Across the conveyor deck of a 320 kg mobile robot run two of these members, each fixed between two long 40 mm square steel tubes whose inner faces are 1061 mm apart, and flush with them above and below. Measured from its middle, it rests at ±460 mm on chassis posts tapped M10, where a screw with a 25 x 4 mm washer is put in from above and must allow 2 mm of error each way; at ±240 mm threaded lifting bosses 21.8 mm in diameter pass up through it. When the whole robot hangs on its four eye bolts, each boss pulls up with 785 N and each post down with at most as much. About half of the weight is the deck's own, and hangs on the two long tubes. It is for indoor use, and 200 are made a year.

Flush joints with 40 mm tubes call for the same section, so this is 40 x 40 x 2 square tube in S235, sawn to 1061 mm.

The crane lift governs. The chassis hangs on the posts, 0.22 m outside the bosses, and the deck's half of the weight on the long tubes, whose middles lie 0.31 m outside them. So between the bosses the tube bends with 392 x 0.22 + 392 x 0.31 = 208 N m. With the 22 mm boss holes taken out of both walls, and no help counted from the bosses' welds, that makes 111 MPa. If only two eye bolts should carry, it doubles to some 220 MPa and still stays below the yield of 235 MPa, but only just.

At each post the top wall has a 26 mm hole, through which the washer and screw drop in. They clamp only the lower wall, so the tube isn't squashed. Its hole is 14 mm, the 2 mm of play each way that an M10 needs. The post holes are drilled after welding, in a jig, because the weld shrinkage would use up that play.

CAD program (build123d, mm):

```python
"""Post tube."""

from build123d import *

WIDTH = 1160
HALF_W = WIDTH / 2
SKIN = 1.5  # all covers
POST_Y = 460
POST_ACCESS = 26
POST_HOLE = 14
TUBE = 40
TUBE_WALL = 2
TUBE_R = 4
LUG_T = 8
FRAME_Y = HALF_W - SKIN - LUG_T
LIFT_Y = 240
LIFT_BOSS = 22
DOWN = (Align.CENTER, Align.CENTER, Align.MAX)


def drill(plane, spots, d, depth):
    """Holes that go from the plane into the piece."""
    with Locations(plane), Locations(*spots):
        Cylinder(d / 2, depth, align=DOWN, mode=Mode.SUBTRACT)


def opposite(spots):
    """The spots, and the same after half a turn."""
    return [(s * x, s * y) for s in (1, -1) for x, y in spots]


def tube(half):
    """Square tube along x."""
    with BuildPart() as length:
        with BuildSketch(Plane.YZ):
            RectangleRounded(TUBE, TUBE, TUBE_R)
            RectangleRounded(TUBE - 2 * TUBE_WALL, TUBE - 2 * TUBE_WALL, TUBE_R - TUBE_WALL, mode=Mode.SUBTRACT)
        extrude(amount=half, both=True)
    return length.part


with BuildPart() as length:
    add(tube(FRAME_Y - TUBE))
    drill(Plane.XY.offset(TUBE / 2), opposite([(POST_Y, 0)]), POST_ACCESS, TUBE_WALL)  # screw and washer go in here
    drill(Plane.XY.offset(TUBE_WALL - TUBE / 2), opposite([(POST_Y, 0)]), POST_HOLE, TUBE_WALL)
    drill(Plane.XY.offset(TUBE / 2), opposite([(LIFT_Y, 0)]), LIFT_BOSS, TUBE)

result = length.part
```
